Behind the left wall of a small wooden robot car, a short piece closes the corner between wall, deck and tail board. Measure y back from the front of the car's box, which lies behind the nose, z up from the box's underside, and x left from its centre line.

- Outer face at x = 40, inner face at x = 36, both flush with the wall.
- The wall ends at y = 182.5. Its inner half is cut away from y = 174.5 and above z = 16.5, with a 2.5 mm corner, to take this piece.
- The tail board is 6 mm thick, from y = 200 to 206, and its edge reaches x = 38.
- The deck lies on top at z = 53.
- A 4 mm rear axle at (186, 12.5) enters from below and needs 2 mm of room.
- A hand on the deck puts 25 N on the top edge.
- Glued by children, used indoors, 50 a year.

It is routed from 4 mm plywood, like a wall that it must lie flush with on both faces.

At the front its outer half is cut away up to y = 182.5. That leaves a 2 mm tongue which drops into the wall's recess, a half lap 8 mm long and 36.5 mm high. The glue area is 292 mm2, so 25 N shears it by less than 0.1 MPa. The tongue's lower corner has the same 2.5 mm radius as the recess.

Below z = 16.5 the cheek begins only at y = 190. With the wall's end this makes a slot, open below, that leaves 2 mm above and behind the axle. In front of the axle it leaves only 1.5 mm, 0.5 mm less than needed. The cheek can't mend that, as the slot's front edge is the wall's. So the wall's designer is asked to cut its end back by 0.5 mm, to y = 182, below z = 16.5 before the car is made, and the floor's designer to cut back the end of the floor as far, which is flush with it and which the axle passes on its way in. The cheek suits both cuts as it is: above z = 16.5 the wall still ends at y = 182.5, where the lap meets it. Neither cut is in the model yet, which still has the wall's end at y = 182.5.

A 2 mm rebate on the inner face seats the tail board from y = 200. Because lap and seat are on opposite faces, the piece is routed from both. Two 1 mm holes, at z = 7 and 22, start brads into the tail board.

CAD program (FreeCAD, mm):

```python
"""Left tail cheek.

The finished piece lies on its outer face: its x is the car's y, its y is the car's z with the sign changed, and its z runs inward from the outer face.
"""

import math
import FreeCAD as App
import Part
from FreeCAD import Vector

PLY = 4
REBATE = PLY / 2
TAIL_H = 53
SIDE_L = 182.5
BOX_L = 206
TAIL_T = 6
TAIL_Y = BOX_L - TAIL_T / 2
AXLE_NOTCH = (7.5, 16.5)  # open below, 2 clear of the axle above and behind it
LAP_L, LAP_FROM = 8, AXLE_NOTCH[1]  # the tail cheek's half lap on the side
ROUTED_R, RUN_OUT = 2.5, 6  # inside corners, and how far a rebate runs on past an edge
BRAD_PILOT = 1
TAIL_BRADS = [(TAIL_Y, 7), (TAIL_Y, 22)]


def corners_at(solid, points):
    """The upright edges that stand on the given points."""
    return [
        e for e in solid.Edges
        if e.BoundBox.ZLength > PLY / 2
        and any(math.hypot(e.CenterOfMass.x - x, e.CenterOfMass.y - y) < 0.01 for x, y in points)
    ]


def cheek_blank():
    notch = (SIDE_L + AXLE_NOTCH[0], AXLE_NOTCH[1])
    points = [(notch[0], 0), (BOX_L, 0), (BOX_L, TAIL_H), (SIDE_L - LAP_L, TAIL_H), (SIDE_L - LAP_L, LAP_FROM), notch]
    outline = Part.makePolygon([Vector(x, y, 0) for x, y in points + points[:1]])
    blank = Part.Face(outline).extrude(Vector(0, 0, PLY))
    return blank.makeFillet(ROUTED_R, corners_at(blank, [notch, (SIDE_L - LAP_L, LAP_FROM)]))


def cheek_rebate(start, end, z, depth):
    """A rebate over the tail cheek's whole height."""
    return Part.makeBox(end - start, TAIL_H + 2 * RUN_OUT, depth, Vector(start, -RUN_OUT, z))


TAIL_SEAT, LAP_SEAT = (BOX_L - TAIL_T, BOX_L + RUN_OUT), (SIDE_L - LAP_L - ROUTED_R, SIDE_L)
hand = 1

lap = cheek_rebate(*LAP_SEAT, 0, PLY - REBATE)
seat = cheek_rebate(*TAIL_SEAT, PLY - REBATE, REBATE)
cheek = cheek_blank().cut(lap).cut(seat)
for x, y in TAIL_BRADS:
    cheek = cheek.cut(Part.makeCylinder(BRAD_PILOT / 2, PLY, Vector(x, y, 0)))
if hand > 0:
    cheek = cheek.mirror(Vector(0, 0, 0), Vector(0, 1, 0))

result = cheek
Part.show(result)
```
